On a mine robot, a fibre-optic cable leaves its reel and turns upward round this wheel, which travels to and fro with the winding.

- Cable: 3 mm across, never bent tighter than R60. It leaves leaning up to 14° to either side.
- Speed up to 1.6 m/s. Pull 54 N in normal winding, 170 N when the reel's clutch slips.
- Turns on a fixed stainless sleeve, 15.9 across and 20.6 long, between a flat arm and a washer.
- A fixed keeper pin, 6 across, stands parallel to the axis at 71 mm from it. Slack cable must not get out between pin and wheel.
- Coal dust and damp, no lubrication. There may be firedamp, so the wheel must not hold a static charge.
- Forty are needed a year.

Dry running on a steel sleeve points to acetal, which needs no separate bearing. Plain acetal will not do, though: the running cable charges it, and each side face measures about 139 cm², over the 100 cm² that IEC 60079-0 allows a chargeable plastic surface in firedamp. So the wheel is made of an antistatic grade, with a surface resistance of 1 GΩ at most, and is earthed through its sleeve. The grade conducts right through, as turning would cut away a mere coating. With the cable pulling on both sides, the bore sees 2 × 54 / (16 × 20) = 0.34 MPa at about 0.2 m/s. That makes 0.07 MPa·m/s, within the 0.1 or so that dry acetal bears for long, but not light duty. When the clutch slips at 170 N, the bore sees 1.06 MPa and, at full speed, 0.22 MPa·m/s. That is over the limit, so the robot must stop within seconds and not drive on against a slipping clutch. This is asked of the designer of the robot's control: the tracks are to stop within 2 s when they pull out cable while the reel's motor stands still.

The groove's floor lies at R60, the tightest bend allowed. Its root is rounded to 2 mm, just over the cable's own 1.5, so the cable settles in the middle without being pinched. The flanks open at 45° each. At a lean of 14° the cable climbs one flank to about R64.4 and leaves it 2.6 mm below the rim, so it does not scrape on an edge; from about 17° on it would.

The rim is 134 across. That leaves 71 − 3 − 67 = 1 mm to the keeper pin, too little for a 3 mm cable. A width of 20 gives 0.6 mm of end play on the sleeve.

It is turned from bar, groove and bore in one chucking, so they run true to each other.

CAD program (FreeCAD, mm):

```python
"""Sheave, turned from antistatic acetal with a surface resistance of 1 GΩ at most."""

import math
import FreeCAD as App
import Part
from FreeCAD import Vector

CHAMFER = 0.5
SHEAVE_R = 60
BORE_R = 8
RIM_R = SHEAVE_R + 7
HALF_WIDTH = 10
GROOVE_HALF_WIDTH = 7.8
GROOVE_R = 2

# The groove has a right angle, rounded at its bottom
root = SHEAVE_R - 0.8
leg = GROOVE_R / math.sqrt(2)
lower = Vector(root + leg, 0, -leg)
crown = Vector(root + GROOVE_R * (math.sqrt(2) - 1), 0, 0)
upper = Vector(root + leg, 0, leg)

# Half the section of the turned piece; square outer corners are chamfered
outline = Part.makePolygon([
    upper,
    Vector(RIM_R, 0, GROOVE_HALF_WIDTH),
    Vector(RIM_R, 0, HALF_WIDTH - CHAMFER),
    Vector(RIM_R - CHAMFER, 0, HALF_WIDTH),
    Vector(BORE_R + CHAMFER, 0, HALF_WIDTH),
    Vector(BORE_R, 0, HALF_WIDTH - CHAMFER),
    Vector(BORE_R, 0, -HALF_WIDTH + CHAMFER),
    Vector(BORE_R + CHAMFER, 0, -HALF_WIDTH),
    Vector(RIM_R - CHAMFER, 0, -HALF_WIDTH),
    Vector(RIM_R, 0, -HALF_WIDTH + CHAMFER),
    Vector(RIM_R, 0, -GROOVE_HALF_WIDTH),
    lower,
])
groove = Part.Arc(lower, crown, upper).toShape()
section = Part.Face(Part.Wire(outline.Edges + [groove]))

result = section.revolve(Vector(0, 0, 0), Vector(0, 0, 1), 360)
Part.show(result)
```
